This rotor turns three live contact rings, one per phase, inside an oil-filled 20 kV switch. Depths count down from the fixed face that its hub runs against.

- Hub passes a 32 mm bore, which ends at 38 mm depth.
- Two 4 mm vents open in the running face, 14 mm from the axis; the hub must not shut them.
- Earthed steel spindle: 15.9 mm, ending at 16 mm, with a 4 mm cross pin at 9 mm.
- Three copper rings, 120° apart: outside 40, bore 35, height 14 mm, mid-height at 46.5 mm depth. Each seats against two fixed contacts with its centre 60.3 mm from the axis. It must float a little and give 3 mm inward.
- Inside each ring a 5.9 mm plunger pushes outward. Its spring bears 56 mm from the axis.
- Fixed contacts begin 79 mm from the axis.
- At least 50 mm of surface between live rings and the spindle or its pin.
- Torque up to 3.5 N·m; oil at up to 100 °C.
- 300 a year.

The rotor is both shaft and insulator, so it is made of phenolic laminate, which stays stiff in hot oil. It is turned from rod, and then the pockets are milled.

A disc, 138 mm across and 19 mm thick, carries the rings and stays 10 mm inside the fixed contacts. The 30 mm hub rises from it to 0.5 mm under the running face. Its blind bore takes the spindle, and a cross hole the pin. Solid laminate lies under the spindle's end, and the way along disc and hub from ring to pin is over 50 mm.

Each pocket is 42 mm wide, 2 mm more than its ring, and open at the rim. It runs far enough inward for the 3 mm stroke with room left over, so a ring can find its own seat on two contacts.

An island of 10 × 14 mm stands inside each ring. A 6 mm bore guides the plunger, and the island's outer face seats the spring.

The model, in OpenSCAD:

```openscad
// Tap rotor. Three open pockets guide the bridging rings; a socket in each carries the sprung plunger.
// z points up, and z = 0 lies 21 above the running face (TAP_THRUST_Z), from which the brief counts its depths.

$fn = 96;
eps = 0.01;

EDGE = 0.5;
TAP_THRUST_Z = -21;
TAP_STEP = 13;
TAP_SECTORS = [210, 90, 330];  // directions of the three phases' rings
CONTACT_R = 85;
CONTACT_D = 12;
BRIDGE_D = 40;
BRIDGE_H = 14;
BRIDGE_Z = -67.5;
BRIDGE_R = CONTACT_R * cos(TAP_STEP / 2)
    - sqrt(pow((BRIDGE_D + CONTACT_D) / 2, 2) - pow(CONTACT_R * sin(TAP_STEP / 2), 2));
BRIDGE_PLAY = 2;
BRIDGE_ROOM = 5;
ROTOR_R = 69;
ROTOR_HUB = 30;
ROTOR_WEB = 6;
ROTOR_BORE_Z = -38;
ROTOR_END_PLAY = 0.5;
ROTOR_BEVEL = 2;  // the bevel on the hub keeps the vents open
ROTOR_FLOOR = BRIDGE_Z - BRIDGE_H / 2;
ROTOR_TOP = BRIDGE_Z + BRIDGE_H / 2 - 1;
SOCKET_R = [46, 56];
SOCKET_W = 14;
SOCKET_ROUND = 2;
PLUNGER_D = 6;
SPINDLE_D = 16;
SPINDLE_PIN = 4;
SPINDLE_PIN_Z = -30;
HUB_FILLET = 5;

foot = ROTOR_FLOOR - ROTOR_WEB;
hub = ROTOR_HUB / 2;
bore = SPINDLE_D / 2;
top = TAP_THRUST_Z - ROTOR_END_PLAY;
socket_mid = (SOCKET_R[0] + SOCKET_R[1]) / 2;
socket_l = SOCKET_R[1] - SOCKET_R[0];

// One ring's pocket along x, round the socket of its plunger.
module rotor_pocket() {
    reach = ROTOR_R - BRIDGE_R + BRIDGE_ROOM;
    difference() {
        hull()
            for (x = [ROTOR_R - reach, ROTOR_R + reach])
                translate([x, 0]) circle(d = BRIDGE_D + BRIDGE_PLAY);
        translate([socket_mid, 0])
            offset(r = SOCKET_ROUND)
                square([socket_l - 2 * SOCKET_ROUND, SOCKET_W - 2 * SOCKET_ROUND], center = true);
    }
}

module rotor_body() {
    rotate_extrude($fn = 240)
        polygon(concat(
            [[0, foot], [ROTOR_R - 1, foot], [ROTOR_R, foot + 1], [ROTOR_R, ROTOR_TOP]],
            [for (a = [270:-5:180])
                [hub + HUB_FILLET + HUB_FILLET * cos(a), ROTOR_TOP + HUB_FILLET + HUB_FILLET * sin(a)]],
            [[hub, top - ROTOR_BEVEL], [hub - ROTOR_BEVEL, top], [bore + EDGE, top],
             [bore, top - EDGE], [bore, ROTOR_BORE_Z], [0, ROTOR_BORE_Z]]
        ));
}

difference() {
    rotor_body();

    for (a = TAP_SECTORS)
        rotate([0, 0, a]) {
            translate([0, 0, ROTOR_FLOOR])
                linear_extrude(BRIDGE_H) rotor_pocket();
            translate([socket_mid, 0, BRIDGE_Z])
                rotate([0, 90, 0])
                    cylinder(d = PLUNGER_D, h = socket_l + 2 * eps, center = true);
        }

    translate([0, 0, SPINDLE_PIN_Z])
        rotate([0, 90, 0])
            cylinder(d = SPINDLE_PIN, h = 2 * ROTOR_HUB, center = true);
}
```
